A 90 mm pivot pin lies loose in the two upright legs of a sliding saddle. Something must stop it from wandering out or turning, and must also shut in a pack of loose spring shims. 72 are needed a year.

Heights are from the pin's axis, depths from the leg's outer face.
- The pin has a cross slot 13 mm wide, starting 0.5 mm inside the leg's face. Its flat floor is 31.5 mm up.
- The leg is 200 mm wide and 50 mm thick, and offers a flat face up to 120 mm.
- The shim pack lies on the saddle at 180 mm and is up to 9 mm thick. It would slide out past the leg's face.
- A fixed web stands 12.2 mm out, with a window 140 mm wide that reaches 220 mm up. The saddle rises up to 17 mm.
- Side forces bypass the pin; only drag and turning remain.
- It is removed from a pit, with hand tools, to change shims.

One flat plate can do both jobs, since the slot and the shims lie on the same side of the leg. It is cut from 12 mm S235 and zinc-plated.

The lower edge stands in the pin's slot, 32 mm above the axis. With 12 mm of plate in a 13 mm slot, the pin can move only 0.5 mm each way. The slot's floor lies 0.5 mm below the straight edge, so the pin can turn by only about 1°.

The plate rises to 192 mm. That covers the thickest pack, which ends at 189 mm, and at full saddle travel it reaches 209 mm, still inside the window. A width of 126 mm leaves 7 mm each side there.

Two M12 bolts, 84 mm apart and 62 mm up, hold it to the leg. They pass beside the pin. The shims come out only with the cart on jacks, since the springs clamp them until then. With the bolts out, the plate is lifted 13 mm to clear the pin, which brings its top to 205 mm at most, and is drawn out through the window; the shims follow the same way.

CAD program (CadQuery, mm):

```python
"""Keeper."""

import cadquery as cq

KEEPER_T, KEEPER_L, KEEPER_W, KEEPER_EDGE, KEEPER_BOLT_X, KEEPER_BOLT_Y = 12, 126, 160, 32, 42, 62


def pair(across):
    return [(-across / 2, 0), (across / 2, 0)]


def about(centre, points):
    return [(centre[0] + x, centre[1] + y) for x, y in points]


KEEPER_BOLTS = about((0, KEEPER_BOLT_Y), pair(2 * KEEPER_BOLT_X))


def make_keeper():
    """Its foot stands in the pin's slot, and its head shuts the spring shims in."""
    return (
        cq.Workplane("XY")
        .center(0, KEEPER_EDGE + KEEPER_W / 2)
        .rect(KEEPER_L, KEEPER_W)
        .extrude(KEEPER_T)
        .edges("|Z")
        .fillet(6)
        .cut(cq.Workplane("XY").pushPoints(KEEPER_BOLTS).circle(13.5 / 2).extrude(KEEPER_T))
    )


result = make_keeper()
```
